A tilting sample table hangs between two upright plates on a slide, 60 plates a year, one pattern for both sides. From the slide's top and the plate's centre line, each has M5 clearance holes below it at 0 and ±50 mm and 4 mm dowels at ±35; two cross shelves with M4 threads at ±36 and ±54, 74 mm up; a flanged bearing, 13 mm outside with a 15 mm flange, 118 mm up, pressed inward with 100 N; and a table cover 152 mm up with M3 screws at 0 and ±60. Covers against slurry lie between 125 and 145 mm up and come within 39 mm of the centre at the ends of travel, while one plate also carries a lever's M3 pivot screw 60 mm off centre, 9 mm high under those covers, and the other a tool setter's arm near its top edge, by M3 screws 32 and 46 mm off centre and 149 mm up. That other plate also takes, on its outer face, a cable tie mount's M3 screw 20 mm off centre on the same side, 118 mm up, and an M6 grease nipple 53 mm off centre on the opposite side, 62 mm up, with the M6 elbow of its line behind it.

The plate must be broad at its foot, narrow where it passes the covers, and broad again under the table cover. I mill that outline from 12 mm 6061-T6 plate.

The foot is 132 mm wide. From 115.5 mm up, a 74 mm waist passes the covers with 2 mm to spare at each end of travel; a wider one would need longer openings for slurry to find. The shoulders beside it give the lever a seat and its screw headroom. Above the covers, wings 6 mm thick spread to 128 mm and take the cover's outer screws.

The bearing's bore is 13.02 mm, for retaining compound. A 16 mm recess, 4 mm deep, sinks its flange and most of the pivot screw's head. The 100 N act 44 mm above the shelves' screws. The thin shelves prop the plate there but hardly keep it from turning, so it also bends down to its foot. Reckoned with only the 52 mm beside the window all the way down, a section of 7,500 mm⁴, it gives by 100 × 44² × (44 / (3 × 19,000) + 74 / (4 × 7,500)) / 69,000 = 0.009 mm at most.

Both plates get all holes, so one pattern, turned round, serves both sides. Below the shelves is a window of 80 × 40 mm.

The part in CadQuery (millimetres):

```python
"""Cheek. Heights count from the bench: the slide's top, on which the plate stands, is at z = 144. The plate's centre line is y = 0, its outer face looks to +x."""

import cadquery as cq

BOTH = (-1, 1)
PITCH = {3: 0.5, 5: 0.8}
CLEAR = {4: 4.5}
PAD_Z = 86
AXIS_H = 22
NUT_H = 24
PLATE_T, SLIDE_HALF = 12, 66
CARRIAGE_Z = PAD_Z + AXIS_H + NUT_H
PIVOT_Z = 262
PIVOT_SEAT = 13.02
PIVOT_RECESS = 16
PIVOT_SINK = 4
SHELF_Z = 214
SHELF_T = 8
PITCH_ARM = 45
COVER_Z = 296
COVER_REAR = -103
PIN_PROUD = 4
PIN_SLIP = 4.02
WAIST = 37
WAIST_Z = 290
WAIST_R = 2
WING = 64
LEVER_Z = 259.5
FRAME_PITCH = 60
SETTER_ARM_T = COVER_Z - WAIST_Z
SETTER_ARM_Y = (COVER_REAR, -56, -26)
CHEEK_Z0 = CARRIAGE_Z + PLATE_T


def drill(seat, points, d, depth):
    return seat.pushPoints(points).circle(d / 2).extrude(-depth)


def blind(y, z, d, depth):
    """A hole up from z that ends in the drill's point."""
    return (
        cq.Workplane("XZ", origin=(0, y, z))
        .polyline([(0, 0), (d / 2, 0), (d / 2, depth), (0, depth + 0.3 * d)])
        .close()
        .revolve(360, (0, 0), (0, 1))
    )


def tap(seat, points, d, depth):
    """A blind thread, its core hole two pitches deeper."""
    return drill(seat, points, d, depth).union(drill(seat, points, d - PITCH[d], depth + 2 * PITCH[d]))


def corner_edges(z):
    """The edges across the plate at both sides of the waist."""
    return cq.selectors.BoxSelector((-1, -WAIST - 1, z - 1), (1, WAIST + 1, z + 1))


CHEEK_BOLTS = [(0, y) for y in (-50, 0, 50)]
SHELF_HOLES = [(s * PITCH_ARM + t * 9, SHELF_Z + SHELF_T / 2) for s in BOTH for t in BOTH]
SETTER_ARM_HOLES = [(SETTER_ARM_Y[2] - y, COVER_Z - SETTER_ARM_T / 2) for y in (6, 20)]
FRAME_HOLES = [(0, s * FRAME_PITCH) for s in BOTH]
CHEEK_GREASE = (53, 206)  # M6 right through, for a grease nipple outside and its line's elbow inside

# workplanes on the faces that are drilled, their normals pointing out of the plate
outer = cq.Workplane("YZ", origin=(PLATE_T / 2, 0, 0))
foot = cq.Workplane(cq.Plane((0, 0, CHEEK_Z0), (1, 0, 0), (0, 0, -1)))
top = cq.Workplane("XY", origin=(0, 0, COVER_Z))
lever = cq.Workplane("XY", origin=(0, 0, LEVER_Z))

side = [
    (SLIDE_HALF, CHEEK_Z0),
    (SLIDE_HALF, LEVER_Z),
    (WAIST, LEVER_Z),
    (WAIST, WAIST_Z),
    (WING, WAIST_Z),
    (WING, COVER_Z),
]
cheek = (
    cq.Workplane("YZ")
    .polyline(side + [(-y, z) for y, z in reversed(side)])
    .close()
    .extrude(PLATE_T / 2, both=True)
)
cheek = cheek.edges("|X").edges(corner_edges(LEVER_Z)).fillet(8)
cheek = cheek.edges("|X").edges(corner_edges(WAIST_Z)).fillet(WAIST_R)

window_z0, window_z1 = CARRIAGE_Z + 32, SHELF_Z - 10
window = (
    cq.Workplane("YZ")
    .center(0, (window_z0 + window_z1) / 2)
    .rect(80, window_z1 - window_z0)
    .extrude(PLATE_T / 2, both=True)
    .edges("|X")
    .fillet(10)
)
cheek = cheek.cut(window)

# through seat of a flanged F686 bearing, set in retaining compound
cheek = cheek.cut(drill(outer, [(0, PIVOT_Z)], PIVOT_RECESS, PIVOT_SINK))
cheek = cheek.cut(drill(outer, [(0, PIVOT_Z)], PIVOT_SEAT, PLATE_T))

cheek = cheek.cut(drill(outer, SHELF_HOLES, CLEAR[4], PLATE_T))
cheek = cheek.cut(tap(foot, CHEEK_BOLTS, 5, 12))
cheek = cheek.cut(tap(top, [(0, 0)], 3, 9))
cheek = cheek.cut(drill(top, FRAME_HOLES, 3, COVER_Z - WAIST_Z))
cheek = cheek.cut(tap(lever, FRAME_HOLES, 3, 9))
for s in BOTH:
    cheek = cheek.cut(blind(s * 35, CHEEK_Z0, PIN_SLIP, PIN_PROUD + 1))
cheek = cheek.cut(drill(outer, SETTER_ARM_HOLES, 3, PLATE_T))
cheek = cheek.cut(tap(outer, [(-20, PIVOT_Z)], 3, 7))
cheek = cheek.cut(drill(outer, [CHEEK_GREASE], 6, PLATE_T))

result = cheek
```
